- Holds a 2-inch wafer by vacuum while it is coated at up to 8,000 rpm.
- Datum: the spindle nose where its taper begins, 10 mm across; heights upward.
- Spindle: taper 1:5 up to height 9.5, then a tang 7.2 mm round and 6 mm across flats up to 13. A 4 mm vacuum bore opens at its end. The chuck comes off by hand.
- Wafer: 50.8 × 0.28 mm, 1.3 g, flat 15.9 mm, seated at height 16, perhaps 1 mm off centre. Run-out at the seat at most 0.03 mm. Resist running round its edge must not reach the vacuum.
- A fixed tube, 22 mm outside and 18 mm inside, ends at height 10. Liquid must not get into it, nor may the chuck touch it.
- A slinger turning with the spindle ends at −0.5.
- Vacuum: at least 400 mbar below the room's pressure.
- Resist, PGMEA, acetone, isopropanol, water.
- 100 a year.

At 838 rad/s a wafer 1 mm off centre pulls sideways with 0.0013 × 838² × 0.001 = 0.9 N. Three ring grooves and a cross, 1 mm wide and 0.5 mm deep, open about 300 mm². They hold 300 × 0.04 = 12 N, and with friction of 0.2 that resists 2.4 N.

- The top is 44 mm across. The wafer overhangs by 3.4 mm, and by 2.1 mm at its flat, so resist drips off outside the seat. With the wafer 1 mm off, the flat still overhangs by 1.1 mm. A 46 mm top would leave only 0.1 mm there, and resist could creep under it to the vacuum. Outside the outer groove there are 2.2 mm of seat.
- The bore matches the 1:5 taper and centres without play. Its mouth is 9.8 mm, so it seats 1 mm up the nose.
- A pocket 6.1 mm wide takes the tang and carries the torque.
- A skirt, 25 mm inside, hangs 2 mm over the fixed tube with 1.5 mm of air round it. The 16 mm hub has 1 mm inside the tube.

The chuck is turned from 6061, and pocket and grooves are milled. It is anodised against wear and solvent, then balanced.

The model, in FreeCAD:

```python
"""Chuck. Its lower end lies at z = 0, 1 mm above the brief's datum; NOSE_Z, CHUCK_Z and CHUCK_TOP are heights above the bench."""

import FreeCAD as App
import Part
from FreeCAD import Vector

EDGE = 0.3
NOSE_D = 10
NOSE_Z = 122
NOSE_TAPER = 1 / 5
TANG_FLATS = 6
CHUCK_Z, CHUCK_TOP, CHUCK_D, CHUCK_HUB = 123, 138, 44, 16
CHUCK_RIM_T, CHUCK_PORT, CHUCK_TAPER_L, CHUCK_DEPTH = 2, 2, 9, 12.5
CHUCK_MOUTH, CHUCK_THROAT = (NOSE_D - NOSE_TAPER * (z - NOSE_Z) for z in (CHUCK_Z, CHUCK_Z + CHUCK_TAPER_L))
POCKET_D, POCKET_W, POCKET_R = 7.9, TANG_FLATS + 0.1, 1.5  # takes the tang: the chuck is turned until it drops onto the taper
CHUCK_SKIRT_ID, CHUCK_SKIRT_OD, CHUCK_SKIRT_H, CHUCK_ROOF_H, CHUCK_CONE_H = 25, 28, 7, 10, 11  # overlaps the fixed tube without touching it
CHUCK_GROOVES, GROOVE_W, GROOVE_DEPTH = (6, 12.5, 19), 1, 0.5


def half_section(*points):
    """The half section (radius, height) of a round piece."""
    corners = [Vector(r, 0, z) for r, z in points]
    return Part.Face(Part.makePolygon(corners + corners[:1]))


top, hub, rim = CHUCK_TOP - CHUCK_Z, CHUCK_HUB / 2, CHUCK_D / 2
inside, skirt, port = CHUCK_SKIRT_ID / 2, CHUCK_SKIRT_OD / 2, CHUCK_PORT / 2

# wafer chuck for 50.8: the wafer overhangs 3.4 a side, and at its flat still 1.1 when it lies 1 off centre
chuck = half_section(
    (CHUCK_MOUTH / 2, 0), (hub - EDGE, 0), (hub, EDGE), (hub, CHUCK_ROOF_H), (inside, CHUCK_ROOF_H), (inside, CHUCK_SKIRT_H),
    (skirt, CHUCK_SKIRT_H), (skirt, CHUCK_CONE_H), (rim, top - CHUCK_RIM_T), (rim, top - EDGE), (rim - EDGE, top),
    (port, top), (port, CHUCK_TAPER_L), (CHUCK_THROAT / 2, CHUCK_TAPER_L)).revolve(Vector(0, 0, 0), Vector(0, 0, 1), 360)

floor = Vector(0, 0, top - GROOVE_DEPTH)
grooves = []
for radius in CHUCK_GROOVES:
    outer = Part.makeCylinder(radius + GROOVE_W / 2, GROOVE_DEPTH, floor)
    grooves.append(outer.cut(Part.makeCylinder(radius - GROOVE_W / 2, GROOVE_DEPTH, floor)))
reach = CHUCK_GROOVES[-1]
for x, y in ((reach, GROOVE_W / 2), (GROOVE_W / 2, reach)):
    grooves.append(Part.makeBox(2 * x, 2 * y, GROOVE_DEPTH, floor + Vector(-x, -y, 0)))
chuck = chuck.cut(grooves[0].multiFuse(grooves[1:]).removeSplitter())

# takes the spindle's tang
pocket = Part.makeCylinder(POCKET_D / 2, CHUCK_DEPTH).common(
    Part.makeBox(POCKET_W, CHUCK_HUB, CHUCK_DEPTH, Vector(-POCKET_W / 2, -CHUCK_HUB / 2, 0))).Solids[0]
pocket = pocket.makeFillet(POCKET_R, [e for e in pocket.Edges if abs(e.BoundBox.ZLength - CHUCK_DEPTH) < 0.001])
chuck = chuck.cut(pocket)

result = chuck.removeSplitter()
Part.show(result)
```
